A manipulator's slave arm hangs on this part, which passes through the cell wall and turns in four 90 mm bore bearings, 13 mm wide, whose rear faces lie at 49, 27, −15 and −142 mm from the operator's wall face. The first two belong to a housing that the part enters from the wall side through a 99 mm opening; the last two are already in the wall when it is pushed through them, and a fork then goes over its end between −142 and −190 mm. An 18-tooth pinion of module 1.5, 60 mm off the axis and between 81 and 96 mm, turns it with up to 120 Nm, ropes run through it within 39.6 mm of the axis, the 5.5 mm swaged ends of two rope tensioners dip into it from the operator's end as far as 65 mm and within 40.7 mm of the axis, the arm bends it with about 150 Nm, and 80 are needed a year.

The ropes set the bore and the bearings the outside. An 82 mm bore clears the ropes by 1.4 mm but the tensioners' ends by only 0.3 mm, so it must not come out smaller. It leaves a 4 mm wall, in which 150 Nm gives only 7 MPa. The teeth decide the material: 120 Nm at 46.5 mm radius is 2.6 kN on a 13.5 mm face, so I turn the tube from C45, hob it, harden it and grind the seats.

The centre distance calls for 62 teeth. Their 96 mm tip circle passes the 99 mm opening, so gear and tube are one piece. Beside the teeth the tube drops to 88 mm, under their root circle, so that the hob runs out freely.

A 96 mm shoulder at 62 mm stops the first bearing and stays clear of its outer ring. The two housing seats are 90.02 mm for a press fit. From there to the cell end the tube is 89.98 mm, so that it slides through the wall's bearings. Six M4 threads at −170 mm hold the fork; 120 Nm puts about 440 N on each.

The model, in CadQuery:

```python
"""Connection tube."""

import math
import cadquery as cq

TUBE_D, TUBE_BORE, TUBE_FROM, TUBE_SHOULDER = 90, 82, -190, 62
TUBE_BEARINGS = (49, 27, -15, -142)  # rear faces along the tube
MODULE = 1.5
WHEEL_TEETH = 62
GEAR_FROM = 82.5
GEAR_TO = 96
FORK_SCREW_AT = -170


def polar(r, angle):
    return r * math.cos(math.radians(angle)), r * math.sin(math.radians(angle))


def involute(radius, pitch_r, thickness):
    """Half the angle that a 20 degree tooth of that thickness takes at a radius, in radians."""
    roll = lambda r: math.tan(a := math.acos(min(pitch_r * math.cos(math.radians(20)) / r, 1))) - a
    return thickness / 2 / pitch_r + roll(pitch_r) - roll(radius)


def spur_gaps(teeth, backlash=0.1):
    """The tooth spaces of a spur gear that has a tooth on +X."""
    r = MODULE * teeth / 2
    root = r - 1.25 * MODULE
    radii = [root + (r + MODULE + 0.2 - root) * k / 5 for k in range(6)]
    half = [180 / teeth - math.degrees(involute(q, r, math.pi * MODULE / 2 - backlash)) for q in radii]
    left = [polar(q, a) for q, a in zip(radii, half)]
    right = [polar(q, -a) for q, a in zip(radii, half)]
    gap = (
        cq.Workplane("XY", origin=(0, 0, GEAR_FROM))
        .moveTo(*right[0])
        .spline(right[1:], includeCurrent=True)
        .lineTo(*left[-1])
        .spline(left[-2::-1], includeCurrent=True)
        .close()
        .extrude(GEAR_TO - GEAR_FROM)
    )
    gaps = cq.Workplane("XY")
    for k in range(teeth):
        gaps = gaps.add(gap.rotate((0, 0, 0), (0, 0, 1), (k + 0.5) * 360 / teeth))
    return gaps


TUBE_SLIDING_D, TUBE_PRESS_D, TUBE_PRESS_FROM = TUBE_D - 0.02, TUBE_D + 0.02, TUBE_BEARINGS[1] - 1

tip, slide, seat = MODULE * (WHEEL_TEETH + 2) / 2, TUBE_SLIDING_D / 2, TUBE_PRESS_D / 2

tube = (
    cq.Workplane("XZ")
    .polyline([
        (TUBE_BORE / 2, TUBE_FROM), (slide - 1, TUBE_FROM), (slide, TUBE_FROM + 1),
        (slide, TUBE_PRESS_FROM - 1), (seat, TUBE_PRESS_FROM), (seat, TUBE_SHOULDER),
        (tip, TUBE_SHOULDER), (tip, TUBE_SHOULDER + 3), (44, TUBE_SHOULDER + 3),
        (44, GEAR_FROM), (tip, GEAR_FROM), (tip, GEAR_TO), (TUBE_BORE / 2, GEAR_TO),
    ])
    .close()
    .revolve(360, (0, 0, 0), (0, 1, 0))
)

tube = tube.cut(spur_gaps(WHEEL_TEETH))

# each drill crosses the tube and makes two opposite fork screw holes
drill = cq.Workplane("YZ", origin=(0, 0, FORK_SCREW_AT)).circle(4 / 2).extrude(TUBE_D / 2, both=True)
for angle in (0, 60, 120):
    tube = tube.cut(drill.rotate((0, 0, 0), (0, 0, 1), angle))

result = tube
```
